- Round cover on top of a robot's UV-C lamp tower. Radars at 60 GHz and radio antennas work through it.
- Datum: the top plate's upper face, on the tower's axis.
- Plate: 240 across, 3 thick.
- On it: radars out to radius 117 and up to z 36; antennas to radius 114.5 and z 45, their feet to radius 119 and z 12.
- Below it: holders and metal lamp ends down to z −29.9, to be hidden without shading the glass.
- A yoke 50 wide supports the crown from inside at z 68.3. A camera housing, 67 across, stands on the crown, with a pilot of 47.2 × 1 and M3 threads at radius 28.5, at 30, 150, 210 and 330°.
- Someone may push the cap sideways with 55 N.
- UV-C strays onto it. Quantity: 300 a year.

Metal would block the radars, so this is plastic: flame-retardant ABS, vacuum formed from 5 mm sheet. One hollow tool is enough for 300 a year, where an injection mould would be far more tool for one simple bowl.

It is 250 across and 100 high, with 1 degree of draft to leave the tool. The skirt ends at z −29.5, just above the glass. The shoulder's radius of 32 begins at about z 39, over the radars, and still clears the antennas.

The crown is clamped between yoke and camera housing, through a 48 mm hole and four of 3.4, drilled after forming. There are no screws in the skirt. It stands some 2 mm off the plate, so a sideways push closes that gap and then bears on metal.

The wall is meant to be 2.2 mm, but sheet thins as it is drawn, so the crown of the first caps must be measured. ABS doesn't stand UV-C, so both faces get UV-resistant paint.

CAD program (build123d, mm):

```python
"""Cap. z = 0 is the skirt's lower end, 29.5 below the top plate's upper face."""

import math
from build123d import *

CUT = Mode.SUBTRACT
CLEAR = {3: 3.4, 4: 4.5, 5: 5.5, 6: 6.6, 8: 9, 12: 13}  # clearance holes, ISO 273


def polar(r, angle, about=(0, 0)):
    return about[0] + r * math.cos(math.radians(angle)), about[1] + r * math.sin(math.radians(angle))


CAP_D = 250
CAP_H = 100
CAP_R = 32
CAP_T = 2.2
CAP_DRAFT = 1
TURRET_SPIGOT = 48
TURRET_SCREWS = [polar(28.5, a) for a in (30, 150, 210, 330)]


def rounds(d, z0, z1, at=((0, 0),), mode=Mode.ADD):
    """Upright cylinders or holes."""
    with Locations(*[(x, y, (z0 + z1) / 2) for x, y in at]):
        Cylinder(d / 2, abs(z1 - z0), mode=mode)


def cap_profile(inset, foot=0):
    """Half the section of the cap's outside, or of a face so far inside it, from the height foot up."""
    r = lambda z: CAP_D / 2 - inset - z * math.tan(math.radians(CAP_DRAFT))
    top = CAP_H - inset
    with BuildSketch(Plane.XZ) as half:
        Polygon((0, foot), (r(foot), foot), (r(top), top), (0, top), align=None)
        fillet(half.vertices().sort_by_distance((r(top), top))[0], CAP_R - inset)
    return half.sketch


with BuildPart() as cap:
    revolve(cap_profile(0), Axis.Z)
    revolve(cap_profile(CAP_T), Axis.Z, mode=CUT)
    rounds(TURRET_SPIGOT, CAP_H - CAP_T, CAP_H, mode=CUT)
    rounds(CLEAR[3], CAP_H - CAP_T, CAP_H, TURRET_SCREWS, CUT)

result = cap.part
```
